On each of a robot's three belt axes, this part tells a slotted light sensor that the saddle has reached its home end. It hangs under the saddle on two M3 threads at x -19 and -13, y -5, with x along the travel from the saddle's middle and y across from the belt's centreline. The sensor's 6 mm wide slot is centred on y 0, opens 7 mm below the saddle and ends 15 mm below it. The part's leading edge must be at x -32, and the beam must stay cut while the saddle runs on for another 7 mm. A belt clamp begins at x -9, and a guide block at y -11.5. Speed is up to 500 mm/s, in flux dust; 900 are needed a year.

There is no load beyond the part's own inertia, so 1 mm DC01 sheet will do, laser-cut, bent once and zinc-plated.

The bent leg lies on y 0 and leaves 2.5 mm to each side of the slot. It is 13 mm high: 6 mm of it enters the slot, and 2 mm stays free above the slot's floor. Along the travel it is 10 mm wide. With 7 mm of overrun the beam is still covered at the buffer, so the control can always tell which side of home it is on.

The flat foot is 22.4 mm long and 7.5 wide. It stops 0.6 mm short of the belt clamp and 2.5 mm short of the guide block. Two 3.4 mm holes take the screws, and the second one keeps the leg from turning into the sensor.

The model, in build123d:

```python
"""Home flag. Breaks the beam of the home sensor.

It lies upside down: z = 0 is the face against the saddle, z runs down from there, and y is the reverse of the saddle's.
FLAG_SCREWS alone keeps the saddle's y.
"""

from build123d import *

FRONT = (0, -1, 0)
UP = (0, 0, 1)
CLEAR = {3: 3.4, 4: 4.5, 5: 5.5, 6: 6.6}
THIN = 1
FLAG_X, FLAG_Y, FLAG_W, FLAG_H = (-32, -9.6), (1.5, 9), 10, 13
FLAG_SCREWS = [(-19, -5), (-13, -5)]


def seats(points, way):
    """A place at each point, with its z along way."""
    return [Location(Plane(p, z_dir=way)) for p in points]


def block(x, y, z, mode=Mode.ADD):
    """A box between the given limits."""
    with Locations((min(x), min(y), min(z))):
        Box(abs(x[1] - x[0]), abs(y[1] - y[0]), abs(z[1] - z[0]), align=Align.MIN, mode=mode)


def patch(x, y, mode=Mode.ADD):
    """A rectangle between the given limits."""
    with Locations((min(x), min(y))):
        Rectangle(abs(x[1] - x[0]), abs(y[1] - y[0]), align=Align.MIN, mode=mode)


def drill(points, way, d, depth):
    """Holes into a face that looks along way."""
    with Locations(*seats(points, way)):
        Cylinder(d / 2, depth, align=(Align.CENTER, Align.CENTER, Align.MAX), mode=Mode.SUBTRACT)


def flange(edge, out, length, height, t, r):
    """A leg bent up by 90 degrees from a sheet on z = 0; edge is the middle of the line where the flat ends."""
    with BuildSketch(Plane(edge, x_dir=out, z_dir=Vector(out).cross(Vector(UP)))) as leg:
        with Locations((0, r + t)):
            Circle(r + t)
            Circle(r, mode=Mode.SUBTRACT)
        patch((0, r + t), (0, r + t), Mode.INTERSECT)
        patch((r, r + t), (r + t, height))
    extrude(leg.sketch, length / 2, both=True)


with BuildPart() as part:
    block(FLAG_X, FLAG_Y, (0, THIN))
    flange((FLAG_X[0] + FLAG_W / 2, FLAG_Y[0], 0), FRONT, FLAG_W, FLAG_H, THIN, THIN)
    drill([(x, -y, THIN) for x, y in FLAG_SCREWS], UP, CLEAR[3], THIN)

result = part.part
```
